- Takes R508B gas, cooled in part of a chiller's condenser, to a tee at the cabinet's rear. Pressure up to 23 bar.
- Datum: the seat in the condenser's socket, which opens outward to the right. The tee's seat is 413 mm behind, 231 mm left and 108.5 mm up, and opens forward. Both take 7.94 mm tube, 6 mm deep.
- A clamp under a shelf rib grips the line 145 mm behind, 113 mm left and 108.5 mm up, where it runs across the cabinet.
- A compressor's top lies 87 mm up and the shelf ribs' underside 124 mm up.
- Two other tubes fill the space outside the condenser at 90 and 105 mm up, and reach back to 107 mm behind the datum.
- Outward there are 39 mm to the side panel's pins.
- A pressure switch's 2.4 mm capillary meets the line from above, 171 mm behind and 231 mm left.
- Yearly need: 150.

The tee's height lies between the level of the compressor's top and the shelf ribs, which are 37 mm apart. The line crosses the cabinet at that height, 17 mm above the one and 12 mm below the other.

To get there it leaves the condenser outward, runs 145 mm rearward and only then rises. Straight above its socket it would meet the two tubes that already lie outside the condenser. Then it crosses to the left and turns rearward into the tee.

I bend it in one piece from soft copper tube, 7.94 x 0.8 mm, with four bends of 16 mm radius. One piece means no joints between the sockets. It is almost 0.8 m long, too much to hang from its ends alone, so the clamp holds it near the middle of the cross run.

The switch's capillary gets a 2.5 mm hole in the tube's upper wall, which a brazed saddle covers and reinforces. The plain wall carries 2.3 x 7.14 / 1.6 = 10 MPa.

The part in build123d (millimetres):

```python
"""Gas line."""

import math
from build123d import *

UP = (0, 0, 1)
CUT, SIDES = Mode.SUBTRACT, (-1, 1)
TUBE = 25.4
FRAME_W = 495
PAD_T, CASTER_T, PLATE_T = 2, 8, 3
BASE_Z = PAD_T + CASTER_T
FLOOR_Z = BASE_Z + TUBE
SIDE_Y = FRAME_W / 2
CROSS_Z = (365, 642)
RIB = 19.05
SHELF_TOP = CROSS_Z[0] + TUBE / 2
LEG = Vector(-74, -52, FLOOR_Z)
BOX_RAIL = Vector(0, LEG.Y - TUBE, SHELF_TOP + TUBE / 2)
SHELF_RIB_X = (LEG.X, 116)
TUBE_PITCH = 30
ROW_TUBES = 10
ROW_PITCH = 22
ROWS = 4
LAST_ROW = ROWS - 1
FIN_X = (328 - ROWS * ROW_PITCH, 328)
FIN_Y = (-75, 215)
FIN_Z = (44, 344)
PASSES = [[(FIN_X[1] - ROW_PITCH * (row + 0.5), FIN_Z[0] + TUBE_PITCH * (k + 0.75 - row % 2 / 2)) for k in range(ROW_TUBES)] for row in range(ROWS)]
TUBE_END_Y, LINE_Y, SOCKET = FIN_Y[1] + 4, SIDE_Y - 4, 6
GAS_TEE = Vector(-168, -18, 340)
LINE_CLAMP = Vector(SHELF_RIB_X[1], 100, SHELF_TOP - PLATE_T - RIB)
CLAMP_OFFSET = 10
GAS_LINE_X = LINE_CLAMP.X - CLAMP_OFFSET
CLIP_POST = Vector(75, BOX_RAIL.Y, SHELF_TOP + TUBE)
CLIP_X = [CLIP_POST.X + s * 5 for s in SIDES]
GAS_TUBE = (7.94, 0.8, 16)
CAPILLARY = (2.4, 0.5, 6)


def at_pass(row, k):
    """The first two points of a line that leaves a condenser tube."""
    x, z = PASSES[row][k]
    return [(x, TUBE_END_Y - SOCKET, z), (x, LINE_Y, z)]


LOW_TAP = Vector(CLIP_X[1], GAS_TEE.Y, GAS_TEE.Z)
GAS_LINE = [*at_pass(LAST_ROW, 6), (GAS_LINE_X, LINE_Y, PASSES[LAST_ROW][6][1]), *[(GAS_LINE_X, y, GAS_TEE.Z) for y in (LINE_Y, GAS_TEE.Y)], tuple(GAS_TEE + (SOCKET, 0, 0))]


def rods(starts, way, d, length, mode=Mode.ADD):
    add([Solid.make_cylinder(d / 2, length, Plane(Vector(start), z_dir=way)) for start in starts], mode=mode)


def drill(starts, way, d, depth):
    rods(starts, way, d, depth, CUT)


def centre_line(points, radius):
    """Straights and tangent arcs through the corners."""
    corners, edges = [Vector(*tuple(p)[:3]) for p in points], []
    last = corners[0]
    for before, corner, after, given in zip(corners, corners[1:], corners[2:], points[1:]):
        r = (*given, radius)[3]
        back, on = (before - corner).normalized(), (after - corner).normalized()
        half = math.radians(back.get_angle(on)) / 2
        start, end = corner + back * (r / math.tan(half)), corner + on * (r / math.tan(half))
        middle = corner + (back + on).normalized() * (r / math.sin(half) - r)
        edges += [Edge.make_line(last, start), Edge.make_three_point_arc(start, middle, end)]
        last = end
    return [*edges, Edge.make_line(last, corners[-1])]


def swept(edges, d, bore=0, mode=Mode.ADD):
    """A round rod or tube along the edges."""
    end = Plane(edges[0] @ 0, z_dir=edges[0] % 0)
    section = Face(Wire.make_circle(d / 2, end), [Wire.make_circle(bore / 2, end)] if bore else [])
    sweep(section, Wire(edges), mode=mode)


def from_start(points):
    """The same line with its first point at the origin."""
    return [(*(Vector(*p[:3]) - points[0][:3]), *p[3:]) for p in points]


def bent_tube(points, stock):
    d, wall, radius = stock
    with BuildPart() as tube:
        swept(centre_line(from_start(points), radius), d, d - 2 * wall)
    return tube.part


points = GAS_LINE
stock = GAS_TUBE
tap = LOW_TAP

with BuildPart() as line:
    add(bent_tube(points, stock))
    drill([tap - points[0]], UP, CAPILLARY[0] + 0.1, stock[0])

result = line.part
```
